Behind the last lamination pack on a step motor's rotor, something has to keep the packs from moving back along the shaft.
- Shaft: 15.98 mm across, with a 4 mm keyway open to the rear.
- The last pack's rear face is flat from the shaft out to 12.7 mm from the axis; further out it has holes and pits.
- The rear bearing's face is nominally 9.8 mm behind that pack. The packs' total length varies, and the part must follow it without ever touching the bearing.
- Load: take the motor's full rated thrust, 44 N, as if it all came through the packs.
- Up to 2,800 rpm and 100 °C.
- 5,000 a year.

Since the packs' length varies, a fixed groove or shoulder would leave a gap or a clash. This is a plain ring, slid up against the last pack wherever it ends and bonded there.

It is 6 mm long, so 3.8 mm stay free in front of the bearing for the packs' tolerance. The bore is 16 mm, with 0.02 mm of play for the epoxy. Less the keyway and two chamfers, about 250 mm² are bonded, and 44 N load them with only 0.18 MPa.

A flange 24 mm across and 2 mm thick bears on the pack and stays inside the flat zone. Behind it the ring steps down to 19 mm.

So light a load needs no steel. Aluminium 6061-T6 is turned from bar, reamed, parted off and faced, and needs no tool of its own.

The part in OpenSCAD (millimetres):

```openscad
// Rotor collar. Bonded on against the last pack, wherever that ends; it doesn't touch the bearing.

$fn = 96;

seam_chamfer = 0.3;
rotor_bore = 16;
shoulder_d = 19;  // the ring behind its flange
collar_d = 24;
collar_flange = 2;
collar_l = 6;  // it ends 3.8 short of the bearing, room for the packs' tolerance

module collar() {
    rotate_extrude()
        polygon([
            [rotor_bore / 2 + seam_chamfer, 0],
            [collar_d / 2, 0],
            [collar_d / 2, collar_flange - seam_chamfer],
            [collar_d / 2 - seam_chamfer, collar_flange],
            [shoulder_d / 2, collar_flange],
            [shoulder_d / 2, collar_l - seam_chamfer],
            [shoulder_d / 2 - seam_chamfer, collar_l],
            [rotor_bore / 2 + seam_chamfer, collar_l],
            [rotor_bore / 2, collar_l - seam_chamfer],
            [rotor_bore / 2, seam_chamfer]
        ]);
}

collar();
```
